- Protects the front edge of a quadcopter's nose deck when it lands or slides on concrete.
- Datum: the deck's outer face, z = 0, positive toward the ground; x to the side, y forward from the frame's centre.
- Deck: 2 mm sheet with two prongs, x 10.3 to 16.4, ending at y 51. The bar between them ends at y 45.9. Behind each prong is a square shoulder at y 43.2, where the edge steps in to x 14.1.
- Camera supports stand on the inner face, x 10.8 to 14.8, up to y 48.5.
- The camera, 20 mm wide, swings between the prongs about y 51, z -17, on a 15.4 mm radius.
- It must go on and come off by hand, without screws.
- 2,000 a year. Flexible plastics can be moulded here but not printed.

Concrete asks for something tough that gives, so it is TPU. Printing is ruled out, and I shape it for a two-plate mould with 1° of draft on the outside.

The guard slides on from the front. Its pocket follows the deck's edge with 0.05 mm of play. It puts a 1 mm skid over the outer face, and lips 1 mm thick reach 1 mm over the prongs' inner face, clear of the camera supports. Two square hooks, 1.5 mm deep, snap behind the shoulders. Pulling the guard's tails apart frees them.

Between the prongs only a 1.4 mm floor is left. Its inner face is 16.6 mm from the tilt axis, so the camera's corner passes with 1.2 mm to spare. The ground-side edge is rounded by 1.6 mm so that it slides rather than catches. The lips are undercuts, but TPU is soft enough to strip off the core.

The model, in CadQuery:

```python
"""Nose guard. Slides over the nose deck, with lips on the inner face of its two prongs. Two square hooks snap behind their shoulders; pulling the tails apart frees them."""

import cadquery as cq

PLATE_T = 2
WINDOW_R = 0.8  # the least inside radius of the deck, which is routed
CAMERA_W, CAMERA_PLAY = 20, 0.3
PIVOT_Y = 51
CAMERA_WAY = CAMERA_W / 2 + CAMERA_PLAY
CATCH_Y, PRONG_HALF, PRONG_END, NOSE_BAR = 43.2, 16.4, 51, 45.9  # two prongs with square shoulders; the camera swings between them
NOSE_EDGE = [(PRONG_HALF, CATCH_Y, 0.4), (PRONG_HALF, 47.5, 2), (14.3, PRONG_END, 1.5), (CAMERA_WAY, PRONG_END, 1.5), (CAMERA_WAY, NOSE_BAR, WINDOW_R)]
GUARD_ROUND = 1.6
SKID_T, RIM_T, LIP_T = 1, 0.4, 1
GUARD_PLAY, HOOK_DEPTH, LIP_REACH = 0.05, 1.5, 1
DRAFT = 1  # the TPU fittings are moulded, as the shop prints no TPU


def flip_x(corners):
    return [(-x, y, r) for x, y, r in reversed(corners) if x]


def rounded(corners):
    """A sketch inside corners (x, y, radius)."""
    points = [(x, y) for x, y, _ in corners]
    sketch = cq.Sketch().polygon(points + points[:1])
    for x, y, radius in corners:
        if radius:
            sketch = sketch.vertices(cq.selectors.NearestToPointSelector((x, y, 0))).fillet(radius).reset()
    return sketch


def symmetric(half):
    """The sketch of a half outline and its mirror image."""
    return rounded(half + flip_x(half))


def guard_body():
    """The guard before it is hollowed, widest at its lips; z = 0 is the deck's outer face."""
    plan = [(16.6, 37, 0), (16.8, 41.6, 2), (18, 43.3, 2), (18, 47.8, 3), (15.3, 52.7, 2), (11.1, 52.7, 2.5), (7.6, 49.4, 2.5)]
    rear = [(20, 35, 0), (20, 40.4, 0), (15.7, 40.4, 0.3), (15.3, 41.6, 0.4), (14.2, 41.3, 1), (5.2, 43.8, 3)]
    base, height = cq.Workplane("XY", origin=(0, 0, -PLATE_T - LIP_T)), LIP_T + PLATE_T + SKID_T
    body = base.placeSketch(symmetric(plan)).extrude(height, taper=DRAFT)
    body = body.faces(">Z").edges("not <Y").fillet(GUARD_ROUND)
    return body.cut(base.placeSketch(symmetric(rear)).extrude(height, taper=-DRAFT))


hook, lip = PRONG_HALF - HOOK_DEPTH, PRONG_HALF - LIP_REACH
pocket = [(15.5, 35, 0), (15.5, 41.4, 0), (hook, 42.5, 0), (hook, CATCH_Y, 0), *NOSE_EDGE]
lips = [(lip, 35, 0), (lip, 48.4, 1), (14.4, PRONG_END - LIP_REACH, 1)]  # their inner edge, clear of the camera supports

deck_space = (
    cq.Workplane("XY")
    .newObject(symmetric(pocket).wires().vals())
    .toPending()
    .offset2D(GUARD_PLAY, "arc")
    .extrude(-PLATE_T)
)
lip_space = cq.Workplane("XY", origin=(0, 0, -PLATE_T)).placeSketch(symmetric(lips)).extrude(-LIP_T)
camera_space = (
    cq.Workplane("XY", origin=(0, PIVOT_Y, -RIM_T))
    .rect(2 * (CAMERA_WAY + CAMERA_PLAY), CAMERA_W)
    .extrude(-PLATE_T - LIP_T)
)

result = guard_body().cut(deck_space).cut(lip_space).cut(camera_space)
```
